Design the chassis of a 25 kg pump drive for bench or rack; 800 a year. Coordinates (x,y,z), in mm, start at the centreline, the cover's rear face and the bench.

- Cover, inside faces y1.5 and z134.5: M3 (±213.5,21/153/269), (-197,z16); earth M4 (197,z16).
- Feet, z8: M4 (±204,20/256).
- Sinks, fins x167–191, flush M3 from below: (163.5/187.5,15.5/128.5/139.5/252.5).
- Rails' Ø4.2 pilot holes: (-152.5/-7.5,40/240).
- M4 studs: choke (-135/-65,201/259), capacitor (35,51/119), earth (-124/-104,26), (-209,205).
- Board standoffs, Ø4.2: (122.5,47/87/127), (84.5,17/127), (3/78/153,139/257).
- Rear, z27: cord Ø10 x-174, M3 ±10.5; fuse holder Ø12.4, flats 11.2, x-142; socket 30x14 x-90, M3 ±19.5; terminals 64x18 x-16; blank countersunk M3 x24.5.
- Front, y276: panel and corner bars M4 (±200,z27/117), (±125,z16), M3 (0,z16); handles M4 (±213.5,z19/125).
- Right, x220: fan Ø110 (y142,z70), plate M3 ±52.5.
- Loom ties: (-154/-54/-24,z48), (-122/-54/8/70,z66), floor (4,55/100).

The 12.5 kg transformer at (-100,115) sees 5 g jolts. 80 W leaves by convection. IP20, 0–45 °C.

Many parts must line up on one frame, so floor, side walls, connector wall and front lip are one blank of 1.5 mm DC01 steel. It is turret punched, folded with one inside radius of 1 mm, and powder coated with threads and earth points masked.

Threads sit in collars. M3 gets 1.5 + 1.3 = 2.8 mm, or 5.6 pitches, where bare sheet gives three. The collars point inward, so cover, feet and plate seat flat.

The front flanges are 28 mm wide, to take panel studs and handle screws side by side. The handle holes end 1.75 mm from the bend, so they are drilled after folding, which would distort them. The cover's six M3 collars on the top flanges end just as near, and would foul the folding punch as well. They are flow drilled from outside after folding, with the outer rim trimmed flat, and then tapped.

The connector wall is 66 mm high, enough for the upper row of lanced tie bridges; the cover closes the rest. Four half-sheared pegs place the rails for welding. Countersinks keep the sink screws flush.

Air enters through 108 slots under the transformer, the larger board and the fins. At 3 mm wide they keep fingers out.

CAD program (build123d, mm):

```python
"""Chassis. Floor, side walls with their flanges, connector wall and front lip, folded from one blank."""

from build123d import *

W, D, H = 440, 276, 128
FOOT_H = 8
T, R = 1.5, 1  # sheet and inside bend radius
BEND = R + T
FLOOR, TOP, MID, INSIDE = FOOT_H + T, FOOT_H + H, FOOT_H + H / 2, 2 * T
FLANGE, FRONT_FLANGE, CORNER_GAP = 14, 28, 1
REAR_WALL_H, LIP_H = 66, 16  # the wall carries the looms behind the cover's skirt
CLEAR = {2.5: 2.9, 3: 3.4, 4: 4.5, 6: 7.5}  # clearance holes
COLLAR = {3: 1.3, 4: 1.4}  # height of tapped collars
CSK_D = 5.7
CSK_HOLE = 3.5
FLUSH_D, FLUSH_HOLE = 6.4, 4.2  # wider under the floor, so that no head catches on the rack
SLOT_W, SLOT_L, SLOT_PITCH, ROW_PITCH = 3, 25, 7.25, 36
LOW_Z = FOOT_H + 8
TOP_SCREWS = [(s * 213.5, y, TOP) for s in (-1, 1) for y in (21, 153, 269)]
REAR_SCREW, EARTH_SCREW = (-197, 0, LOW_Z), (197, 0, LOW_Z)
FEET = [(s * 204, y, FOOT_H) for s in (-1, 1) for y in (20, D - 20)]
PLATE_Y = 142
PLATE_Z = 70
PLATE_PITCH = 105
FAN_HOLE = 110  # the later version's fan, 120 x 25, has room between this opening and the fins
PLATE_SCREWS = [(W / 2 + T, PLATE_Y + a * PLATE_PITCH / 2, PLATE_Z + b * PLATE_PITCH / 2) for a in (-1, 1) for b in (-1, 1)]
PORT_Z = 27
CORD_X = -174
CORD_HOLE = 10
CORD_PITCH = 21
CORD_FLANGE = 2
FUSE_X = -142
FUSE_HOLE = 12.4
FUSE_FLATS = 11.2
SOCKET_X = -90
SOCKET_PITCH = 39
SOCKET_WINDOW = (30, 14)
SOCKET_SEAT = 11
WINDOW_X, WINDOW_L, WINDOW_H = -16, 64, 18
BLANK_SCREW = (24.5, T, PORT_Z)
CORD_SCREWS = [(CORD_X + s * CORD_PITCH / 2, T - CORD_FLANGE, PORT_Z) for s in (-1, 1)]
SOCKET_SCREWS = [(SOCKET_X + s * SOCKET_PITCH / 2, T - SOCKET_SEAT, PORT_Z) for s in (-1, 1)]
PANEL_T = 3
FACE = D + PANEL_T
HANDLE_X = 213.5
HANDLE_PITCH = 106
HANDLE_SCREWS = [(s * HANDLE_X, D, MID + b * HANDLE_PITCH / 2) for s in (-1, 1) for b in (-1, 1)]
CORNER_X = 200
CORNER_PITCH = 90
STUD_X, STUD_HOLE = 125, 4.8
CORNER_STUDS = [(s * CORNER_X, FACE, MID + b * CORNER_PITCH / 2) for s in (-1, 1) for b in (-1, 1)]
PANEL_STUDS = [(s * STUD_X, FACE, LOW_Z) for s in (-1, 1)]
PANEL_SCREW = (0, FACE, LOW_Z)
TONGUE = 58
CORE_X = -100
CORE_Y = 115
LEG = TONGUE / 2
CORE_HOLES = [(a * 2.5 * LEG, b * 2 * LEG) for a in (-1, 1) for b in (-1, 1)]
RAILS = [(CORE_X + x, CORE_Y, FLOOR) for x, y in CORE_HOLES[::2]]
PEG_D = 4
PEG_H = 0.8
RAIL_PILOTS = [(20, -75), (20, 125)]
PEGS = [(x + u, y + v, z) for x, y, z in RAILS for u, v in RAIL_PILOTS]
CHOKE = (CORE_X, 230, FLOOR)
CHOKE_PITCH = (70, 58)
CAP = (35, 85, FLOOR)
CAP_PITCH = 68
CHOKE_STUDS = [(CHOKE[0] + a * CHOKE_PITCH[0] / 2, CHOKE[1] + b * CHOKE_PITCH[1] / 2, FOOT_H) for a in (-1, 1) for b in (-1, 1)]
CAP_STUDS = [(CAP[0], CAP[1] + s * CAP_PITCH / 2, FOOT_H) for s in (-1, 1)]
EARTH_STUDS = [(-124, 26, FOOT_H), (-104, 26, FOOT_H), (-209, 205, FOOT_H)]
SINK_X, INVERTER_Y, BRIDGE_Y = 160, 72, 196
SINK_W = 120
SINK_BASE = 7
FIN_H = 24
SINK_FEET = [(s * (SINK_W - SINK_BASE) / 2, SINK_BASE / 2 + v) for s in (-1, 1) for v in (0, FIN_H)]
SINK_SCREWS = [(SINK_X + v, y + u, FOOT_H) for y in (INVERTER_Y, BRIDGE_Y) for u, v in SINK_FEET]
FLOOR_VENTS = [(CORE_X, 120, 12, 4), (75, 200, 18, 2), *[(SINK_X + 20, y, 4, 3) for y in (INVERTER_Y, BRIDGE_Y)]]
STANDOFF_H = 10
BOARD_Z = FOOT_H + STANDOFF_H
PHASES = [-40, 0, 40]
INVERTER_SIZE = (120, 80)
INVERTER_HOLES = [(c - 15, 3) for c in PHASES] + [(-55, -35), (55, -35)]
CONTROL_HOLES = [(u, v) for u in (-75, 0, 75) for v in (-59, 59)]
TIE_L, TIE_W, TIE_H, TIE_LOW, TIE_HIGH, TIE_PITCH = 20, 4, 3.5, 48, 66, 62  # signals lie low on the wall, the motor's phases high
WALL_TIES = {"cord": (-154, TIE_LOW), "mains": (-122, TIE_HIGH), "pump": (-54, TIE_LOW), "remote": (-24, TIE_LOW),
             **{f"motor{k}": (-54 + k * TIE_PITCH, TIE_HIGH) for k in range(3)}}
FLOOR_TIES = [(4, 55), (4, 100)]
UP, DOWN, REAR, FRONT, RIGHT = Rot(0, 0, 0), Rot(180, 0, 0), Rot(90, 0, 0), Rot(-90, 0, 0), Rot(0, 90, 0)
ON, UNDER = (Align.CENTER, Align.CENTER, Align.MIN), (Align.CENTER, Align.CENTER, Align.MAX)
CUT = Mode.SUBTRACT
INVERTER_AT = Location((SINK_X - 0.5 - INVERTER_SIZE[1] / 2, INVERTER_Y, BOARD_Z), (0, 0, -90))
CONTROL_AT = Pos(78, 198, BOARD_Z)
STANDOFFS = [(*tuple((board * Pos(p)).position)[:2], FOOT_H) for board, holes in ((INVERTER_AT, INVERTER_HOLES), (CONTROL_AT, CONTROL_HOLES)) for p in holes]


def seats(points, facing, out=0):
    return [Pos(p) * facing * Pos(0, 0, out) for p in points]


TAPPED = {3: seats(TOP_SCREWS, UP, -T) + seats(PLATE_SCREWS, RIGHT, -T) + seats([REAR_SCREW], REAR, -T) + seats(CORD_SCREWS, REAR, -CORD_FLANGE)
          + seats(SOCKET_SCREWS, REAR, -SOCKET_SEAT) + seats([PANEL_SCREW], FRONT, -PANEL_T),
          4: seats(FEET, DOWN) + seats([EARTH_SCREW], REAR, -T)}
PIERCED = {4: seats(CHOKE_STUDS + CAP_STUDS + EARTH_STUDS, DOWN), 4.2: seats(STANDOFFS, DOWN),
           STUD_HOLE: seats(CORNER_STUDS + PANEL_STUDS, FRONT, -PANEL_T),
           CORD_HOLE: seats([(CORD_X, T, PORT_Z)], REAR), FAN_HOLE: seats([(W / 2, PLATE_Y, PLATE_Z)], RIGHT)}
CHASSIS_TIES = {**{name: Pos(x, INSIDE, z) * FRONT for name, (x, z) in WALL_TIES.items()},
                **{f"floor{k}": Pos(x, y, FLOOR) * Rot(0, 0, 90) for k, (x, y) in enumerate(FLOOR_TIES)}}
WINDOWS = [((SOCKET_X, T, PORT_Z), SOCKET_WINDOW), ((WINDOW_X, T, PORT_Z), (WINDOW_L, WINDOW_H))]


def band(width, height):
    """Section of a sheet folded round a rectangle."""
    with BuildSketch() as section:
        RectangleRounded(width, height, BEND)
        RectangleRounded(width - 2 * T, height - 2 * T, R, mode=CUT)
    return section.sketch


def vents(x, y, count, rows):
    with BuildSketch() as field:
        with Locations((x, y)), GridLocations(SLOT_PITCH, ROW_PITCH, count, rows):
            Rectangle(SLOT_W, SLOT_L)
    return field.sketch


def countersink(d, hole):
    with BuildPart() as tool:
        Cone(hole / 2, d / 2, (d - hole) / 2, align=UNDER)
        Cylinder(hole / 2, T, align=UNDER)
    return tool.part


def hump():
    """Outside of a tie bridge; its underside is the same shape, one thickness lower."""
    with BuildPart() as form:
        with BuildSketch(Plane.XZ):
            Trapezoid(TIE_L, TIE_H, 45, align=(Align.CENTER, Align.MIN))
        extrude(amount=TIE_W / 2, both=True)
    return form.part


COUNTERSINK, FLUSH, HUMP = countersink(CSK_D, CSK_HOLE), countersink(FLUSH_D, FLUSH_HOLE), hump()

high, deep = H - T, D - T
across, plan, along = band(W, high), band(W, deep), band(deep, 2 * H)
fields = [vents(*field) for field in FLOOR_VENTS]
with BuildPart() as chassis:
    with BuildSketch(Plane(origin=(0, D - BEND, FOOT_H + high / 2), x_dir=(1, 0, 0), z_dir=(0, -1, 0))):
        add(across)
        with Locations((0, high / 2)):
            Rectangle(W - 2 * FLANGE, 2 * BEND, mode=CUT)
    extrude(amount=deep - 2 * BEND)
    with BuildSketch(Plane(origin=(0, T + deep / 2, FOOT_H + BEND))):
        add(plan)
        for side, flange in ((-1, FLANGE), (1, FRONT_FLANGE)):
            with Locations((0, side * deep / 2)):
                Rectangle(W - 2 * flange, 2 * BEND, mode=CUT)
    extrude(amount=high - 2 * BEND)
    for side, flange, height in ((-1, FLANGE, REAR_WALL_H), (1, FRONT_FLANGE, LIP_H)):
        with BuildSketch(Plane(origin=(0, T + deep / 2, FOOT_H + H), x_dir=(0, 1, 0), z_dir=(1, 0, 0))):
            add(along)
            with Locations((side * deep / 2, height / 2 - H)):
                Rectangle(4 * BEND, height, mode=Mode.INTERSECT)
        extrude(amount=W / 2 - flange - CORNER_GAP, both=True)
    for d, places in TAPPED.items():
        with Locations(places):
            Cylinder((d + T) / 2, T + COLLAR[d], align=UNDER)
            Cylinder(d / 2, T + COLLAR[d], align=UNDER, mode=CUT)
    for d, places in PIERCED.items():
        with Locations(places):
            Cylinder(d / 2, T, align=UNDER, mode=CUT)
    with Locations(seats(HANDLE_SCREWS, FRONT)):
        Hole(CLEAR[4] / 2, T)
    with Locations(seats(SINK_SCREWS, DOWN)):
        add(FLUSH, mode=CUT)
    with Locations(PEGS):
        Cylinder(PEG_D / 2, PEG_H, align=ON)
    with Locations(seats(PEGS, UP, -T)):
        Cylinder(PEG_D / 2, PEG_H, align=ON, mode=CUT)
    with Locations(*CHASSIS_TIES.values()):
        add(HUMP)
        with Locations((0, 0, -T)):
            add(HUMP, mode=CUT)
    for middle, size in WINDOWS:
        with Locations(Pos(middle) * REAR):
            Box(*size, T, align=UNDER, mode=CUT)
    with BuildSketch(Plane.XZ), Locations((FUSE_X, PORT_Z)):
        Circle(FUSE_HOLE / 2)
        Rectangle(FUSE_FLATS, FUSE_HOLE, mode=Mode.INTERSECT)
    extrude(amount=-INSIDE, mode=CUT)
    with Locations(Pos(BLANK_SCREW) * REAR):
        add(COUNTERSINK, mode=CUT)
    with BuildSketch(Plane.XY.offset(FOOT_H)):
        add(fields)
    extrude(amount=T, mode=CUT)

result = chassis.part
```
